This is the inner frame of a small pump case on a laboratory bench. It stands on four glued feet, 8 mm high, which leave room for screw heads under its floor. The datum is the middle of its underside: x right, y back, z up, in mm. A 0.6 kg piston pump stands on the floor, with M4 threads at (1, −55) and (1, −20); its head, 32 across at its widest, passes through the front at x 1, z 48. The front also takes a 12 mm button at (28, 20) and an 8 mm lamp at (−33, 17). A circuit board is mounted at x ±23, y 45 on M3 standoffs pressed into 4.2 mm holes, and its cable enters the rear at x 0, z 34 through a grommet for a 10 mm hole. The cover slides over from above: 99.6 wide inside, 152 long, its roof's underside at 102.8. It has screw holes on both sides at (y, z) = (−58, 10), (−58, 80), (−25, 86), (48, 86) and (60, 42). Yearly need: 120.

One sheet can carry everything, so pump, board and panel parts are fitted and wired before the cover goes on. It is 1.2 mm DC01, laser cut with all its holes and bent up on four sides, then painted white against splashes.

The frame is 99.2 mm wide and 102.6 mm high, which leaves the cover 0.2 mm on each side and above. At 150 mm it is 1 mm shorter than the cover at each end. Front and rear panels span the full width above their bends and so close the corners. The side walls are 96 mm high, enough to hold the screws at 86 mm; their 2.3 mm holes take 2.9 mm tapping screws.

The 36 mm hole in front lets the 32 mm pump head through from inside.

The part in build123d (millimetres):

```python
"""Seed chassis."""

from types import SimpleNamespace as Sizes
from build123d import *

CLEAR = {3: 3.4, 4: 4.5, 5: 5.5, 6: 6.6}  # ISO 273 clearance holes
STANDOFF_D = 4.2
CASE_T, CASE_PLAY, CASE_INSET = 1.2, 0.2, 1
SEED = Sizes(name="Seed", size=(102, 152, 104), radius=1.2, feet=(15, 8), lip=96, screws=[(-58, 10), (-58, 80), (-25, 86), (48, 86), (60, 42)], places=[(77, 302)])
CASE_GROMMET = (0, 34)
SWITCH_BOARD_HOLES = (-23, 23)
SWITCH_BOARD_BACK = 30
ROCKER_CUT = (13, 19.2)
SEED_HEAD = (1, 48)
SEED_HOLE = 36
SEED_BUTTON = (28, 20)
SEED_LAMP = (-33, 17)
SEED_SCREWS = [(1, -55), (1, -20)]
LOW, HANG = (Align.CENTER, Align.CENTER, Align.MIN), (Align.CENTER, Align.CENTER, Align.MAX)
PX, MX, PY, MY, PZ, MZ = (1, 0, 0), (-1, 0, 0), (0, 1, 0), (0, -1, 0), (0, 0, 1), (0, 0, -1)


def facing(point, way, across=None):
    """A place at the point, with its z along way and its x along across."""
    return Location(Plane(origin=point, z_dir=way, x_dir=across))


def drill(d, depth, way, points, lead=0):
    """Holes in the face that looks along way; lead is a chamfer at their mouths."""
    with Locations(*[facing(p, way) for p in points]):
        Cylinder(d / 2, depth, align=HANG, mode=Mode.SUBTRACT)
        if lead:
            Cone(d / 2, d / 2 + lead, lead, align=HANG, mode=Mode.SUBTRACT)


def folded(width, depth, t, radius, flanges):
    """A sheet tray on z = 0. flanges: {way: (height, span, corner radius)}; a flange widens to its span above the bend."""
    bend = radius + t
    half = [size / 2 - bend * (way in flanges) for size, way in ((width, PX), (depth, PY))]
    with BuildPart() as tray:
        Box(2 * half[0], 2 * half[1], t, align=LOW)
        for way, (height, span, corner) in flanges.items():
            out, run = half if way[0] else half[::-1]
            with BuildSketch(Plane(origin=(0, 0, 0), x_dir=way, z_dir=Vector(way).cross(Vector(PZ)))):
                with Locations((out, bend)):
                    Circle(bend)
                    Circle(radius, mode=Mode.SUBTRACT)
                    Rectangle(bend, bend, align=(Align.MIN, Align.MAX), mode=Mode.INTERSECT)
            extrude(amount=run, both=True)
            with BuildSketch(Plane(origin=Vector(way) * (out + radius), x_dir=Vector(PZ).cross(Vector(way)), z_dir=way)) as wall:
                with Locations((0, bend)):
                    Rectangle(span or 2 * run, height - bend, align=(Align.CENTER, Align.MIN))
                if corner:
                    fillet(wall.vertices().group_by(Axis.Y)[-1], corner)
            extrude(amount=t)
    return tray.part


def chassis_size(m):
    return m.size[0] - 2 * (CASE_T + CASE_PLAY), m.size[1] - 2 * CASE_INSET, m.size[2] - CASE_T - CASE_PLAY


def on_front(m, point, out=0):
    return (point[0], -chassis_size(m)[1] / 2 - out, point[1])


def board_spots(m):
    return [(x, chassis_size(m)[1] / 2 - SWITCH_BOARD_BACK) for x in SWITCH_BOARD_HOLES]


def case_chassis(m, holes, rocker=None):
    """Floor, front, rear and side walls in one sheet; holes: {diameter: points on the front}."""
    width, depth, height = chassis_size(m)
    with BuildPart() as chassis:
        panel, lip = (height, width, m.radius), (m.lip, 0, 2)
        add(folded(width, depth, CASE_T, CASE_T, {PX: lip, MX: lip, PY: panel, MY: panel}))
        for way in (PX, MX):
            drill(2.3, CASE_T, way, [(way[0] * width / 2, y, z) for y, z in m.screws])
        drill(STANDOFF_D, CASE_T, MZ, board_spots(m))
        drill(10, CASE_T, PY, [(CASE_GROMMET[0], depth / 2, CASE_GROMMET[1])])
        for d, points in holes.items():
            drill(d, CASE_T, MY, [on_front(m, p) for p in points])
        if rocker:
            with Locations(on_front(m, rocker)):
                Box(ROCKER_CUT[0], 4 * CASE_T, ROCKER_CUT[1], mode=Mode.SUBTRACT)
    return chassis.part


with BuildPart() as chassis:
    add(case_chassis(SEED, {SEED_HOLE: [SEED_HEAD], 12.2: [SEED_BUTTON], 8.2: [SEED_LAMP]}))
    drill(CLEAR[4], CASE_T, MZ, SEED_SCREWS)

result = chassis.part
```
